- Keeps a gripper's two jaws centred by running between a rack on each.
- Racks: module 0.5, 20 degree pressure angle, aluminium, pitch lines 5 mm either side of the pinion's axis.
- Measured down from the guide's roof, the racks span 0.05 to 5.45 mm.
- Pivot: 5.97 mm journal, 5.3 mm long between the roof and the pivot's head.
- Fitted from below through a window 13 x 15 mm in the jaws and the 12 mm wide neck of the body's guide, sliding endways into both racks.
- Turns 143 degrees and back on each cycle, greased.
- Worst load: 71 N at each rack, when one jaw is blocked.
- 1,000 a year.

The racks fix the pitch diameter at 10 mm, so module 0.5 gives 20 teeth. Over the tips it measures 11 mm, which passes the 13 mm window with 1 mm to spare on each side, and the guide's 12 mm neck with 0.5 mm.

A thickness of 5 mm leaves 0.15 mm of float at each end of the journal and keeps all but 0.05 mm of the tooth width on the racks. The worst load then bends a tooth at 71 / (5 x 0.5 x 0.32) = 89 MPa.

42CrMo4 is turned, hobbed on its bore and hardened, and the bore is ground after that, so that it is round again. The 6 mm bore leaves 1.4 mm of metal under the teeth. Chamfers of 0.3 mm on the tips help it slide endways into the racks.

The part in CadQuery (millimetres):

```python
"""Pinion. Its lower face is z = 0; with its float shared equally, the guide's roof is at z = 5.15."""

from math import acos, cos, pi, radians, sin, tan
import cadquery as cq

LEAD_IN = 0.3  # chamfer on the tips and at both ends of the bore
MODULE = 0.5
TEETH = 20
PRESSURE_ANGLE = 20
PITCH_R = MODULE * TEETH / 2
DEDENDUM = 1.25 * MODULE
PINION_T = 5
PINION_BORE = 6


def flank_point(radius, side):
    """A point on the flank of a tooth gap that points along +x: involute, and radial below the base circle."""
    base = PITCH_R * cos(radians(PRESSURE_ANGLE))
    roll, pitch_roll = acos(min(base / radius, 1)), radians(PRESSURE_ANGLE)
    angle = pi / 2 / TEETH - tan(pitch_roll) + pitch_roll + tan(roll) - roll
    return radius * cos(angle), side * radius * sin(angle)


root, base, tip = PITCH_R - DEDENDUM, PITCH_R * cos(radians(PRESSURE_ANGLE)), PITCH_R + MODULE
gap = (
    cq.Workplane("XY")
    .moveTo(*flank_point(root, 1))
    .lineTo(*flank_point(base, 1))
    .threePointArc(flank_point(PITCH_R, 1), flank_point(tip, 1))
    .lineTo(tip + MODULE, flank_point(tip, 1)[1])
    .lineTo(tip + MODULE, flank_point(tip, -1)[1])
    .lineTo(*flank_point(tip, -1))
    .threePointArc(flank_point(PITCH_R, -1), flank_point(base, -1))
    .lineTo(*flank_point(root, -1))
    .threePointArc((root, 0), flank_point(root, 1))
    .close()
    .extrude(PINION_T)
    .val()
)
# a tooth, not a gap, points along +x
gaps = (
    cq.Workplane("XY")
    .polarArray(0, 180 / TEETH, 360, TEETH)
    .eachpoint(lambda loc: gap.moved(loc))
)
pinion = (
    cq.Workplane("XY")
    .circle(tip)
    .circle(PINION_BORE / 2)
    .extrude(PINION_T)
    .edges("%CIRCLE")
    .chamfer(LEAD_IN)
    .cut(gaps)
)

result = pinion
```
